We need the door frame of an electrical cabinet that hangs behind a vehicle's side plate. One sits on each flank: 60 a year.

Datum: middle of the screw pattern, x rearward, y up.
- The side plate's door opening is 635 x 348, centred at x = -8.5. Round it are M6 threads at x = -290, 0, 290 and 6 mm dowels at x = ±145, all at y = ±182 (dowels on the upper row only).
- The cabinet's flange lies behind your part on the same screws.
- Two hinges carry a 6 kg door. Their M4 threads are at x = -309.5, y = ±107 and ±123.
- The shut door's ribs reach 9 mm in past the side plate's inner face, from x = -266 to 229 and out to y = ±132.
- The latch tongue hooks behind your part and reaches x = 296 at y = 24.
- A mounting panel of 548 x 250, centred at x = 4, must come out through it.
- The deck's underside is at y = 198, with a weld in the corner.

A seal collar, 12 wide, is welded round the mouth. Dusty hall.

The panel and the door's ribs set the mouth: 548 x 250 has to pass, and the ribs stand 263 high, so the opening is 556 x 294, centred on the panel at x = 4. Its rear edge lies at x = 282, which leaves the latch tongue 14 mm to grip.

Outside, the frame must overlap the side plate's opening and stay off the deck's weld. At 684 x 380 it covers the screw rows and ends 8 mm below the deck.

It is one flat piece of 3 mm DC01, laser-cut and then painted with its collar. The side plate backs it nearly all round, so it needs no folds. The M6 holes are 6.6 and the dowel holes 6.4, which lets the dowels take the weight of frame and cabinet while the screws go in. They don't keep the cabinet from tipping: its 20 kg lie about 140 mm behind the plate, and its lower edge is 372 mm below the dowels, so its top pulls off them with 200 x 140 / 372 = 75 N, and friction holds only some 40 N. Its top must be held against the plate until the upper screws are in. I cut dowel holes in both rows, so the same piece fits either flank turned over. The hinge screws pass 4.5 mm holes from behind.

CAD program (CadQuery, mm):

```python
"""Cabinet jamb."""

import cadquery as cq

SHEET_T = 3.04
CLEAR = {3: 3.4, 4: 4.5, 5: 5.5, 6: 6.6, 8: 9, 10: 11, 12: 13.5, 16: 17.5, 20: 21, 24: 25}
SIDES = (-1, 1)  # below and above the middle; x runs to the rear
DOOR = (628, 342)
DOOR_X = 576
HINGE_X = DOOR_X - DOOR[0] / 2 + 6.5
HINGE_SPREAD = 230
HINGE_SCREWS = (6, 16)
CABINET_X = 584
JAMB, JAMB_RISE, MOUTH, MOUTH_X = (684, 380), 182, (556, 294), 588  # the jamb stays 8 below the deck, clear of its fillet weld
JAMB_SCREWS, JAMB_PILOTS = [(x, s * JAMB_RISE) for x in (-290, 0, 290) for s in SIDES], [(x, s * JAMB_RISE) for x in (-145, 145) for s in SIDES]
PILOT_HOLE = 6.4
MOUTH_R = 5


def hinge_screws():
    return [(HINGE_X + HINGE_SCREWS[0] - CABINET_X, (s * HINGE_SPREAD + t * HINGE_SCREWS[1]) / 2) for s in SIDES for t in SIDES]


mouth = (
    cq.Workplane("XY")
    .center(MOUTH_X - CABINET_X, 0)
    .rect(*MOUTH)
    .extrude(SHEET_T)
    .edges("|Z")
    .fillet(MOUTH_R)
)

jamb = (
    cq.Workplane("XY")
    .rect(*JAMB)
    .extrude(SHEET_T)
    .edges("|Z")
    .fillet(5)
    .cut(mouth)
    .faces(">Z")
    .workplane(origin=(0, 0, 0))
    .pushPoints(JAMB_SCREWS)
    .hole(CLEAR[6])
    .pushPoints(JAMB_PILOTS)
    .hole(PILOT_HOLE)
    .pushPoints(hinge_screws())
    .hole(CLEAR[4])
)

result = jamb
```
